- Job: stiffen the thin upper plate of a quadcopter under its 73 g autopilot, so that the plate doesn't resonate with the rotors (46 to 75 Hz).
- Datum: the plate's underside, at the aircraft's centre.
- The plate is 1.5 mm aluminium. The strip to be stiffened is 14 mm wide and runs diagonally through the centre.
- Slots in the strip, 8.4 × 1.6 mm, lie 18, 68 and 118 mm from the centre on both sides.
- A rib already fitted crosses at 90° in the centre. It is 1.2 mm thick and 13 mm high, with a 1.6 mm slot open from below up to 6.4 mm under the plate.
- Room: arm clamps begin 140 mm from the centre; leads run from 14.5 mm below the plate.
- Dry air, 0 to 40 °C.
- 20 a year.

The plate needs depth, not much metal. A strip of 7075 sheet on edge, 1.2 mm thick and 13 mm high, has a second moment of 1.2 × 13³/12 = 220 mm⁴. The plate's own strip has 4 mm⁴.

The full height covers the middle third, under the autopilot. From there the rib tapers to 4 mm at its ends, 126 mm from the centre, short of the clamps.

Six tabs locate it in the plate's slots. They are 1.4 mm high, so they stay below the plate's top face, and their sloping sides lead them in. The rib is bonded along its edge.

A slot 1.6 mm wide and 6.6 mm deep, open toward the plate, straddles the fitted rib with 0.2 mm to spare in depth. This is the weakest section under the autopilot: 6.4 mm remains, with 26 mm⁴, still over six times the bare strip. The whole outline is one laser cut, with no bends or tooling.

CAD program (OpenSCAD, mm):

```openscad
// Second rib, drawn lying flat: x runs along it from the centre, y up from the
// plate's underside, z through its thickness from one face.

$fn = 96;

SIDES = [1, -1];  // port, starboard
UPPER_T = 1.5;
SLOT_PLAY = 0.2;

// under the autopilot
RIB_T = 1.2;
RIB_H = 13;
RIB_END_H = 4;
RIB_HALF = 126;
RIB_TAB = 8;
RIB_TAB_RS = [18, 68, 118];
lap = 0;

// Tab standing on y = 0, its flanks at 70 degrees
module tab(width, height, angle = 70) {
    inset = height / tan(angle);
    polygon([
        [-width / 2, 0],
        [width / 2, 0],
        [width / 2 - inset, height],
        [-width / 2 + inset, height]
    ]);
}

module rib() {
    linear_extrude(height = RIB_T)
        difference() {
            union() {
                polygon([
                    [-RIB_HALF, 0],
                    [-RIB_HALF, -RIB_END_H],
                    [-RIB_HALF / 3, -RIB_H],
                    [RIB_HALF / 3, -RIB_H],
                    [RIB_HALF, -RIB_END_H],
                    [RIB_HALF, 0]
                ]);
                for (r = RIB_TAB_RS, s = SIDES)
                    translate([s * r, 0])
                        tab(RIB_TAB, UPPER_T - 0.1);
            }
            translate([0, lap])
                square([RIB_T + 2 * SLOT_PLAY, RIB_H + SLOT_PLAY], center = true);
        }
}

rib();
```
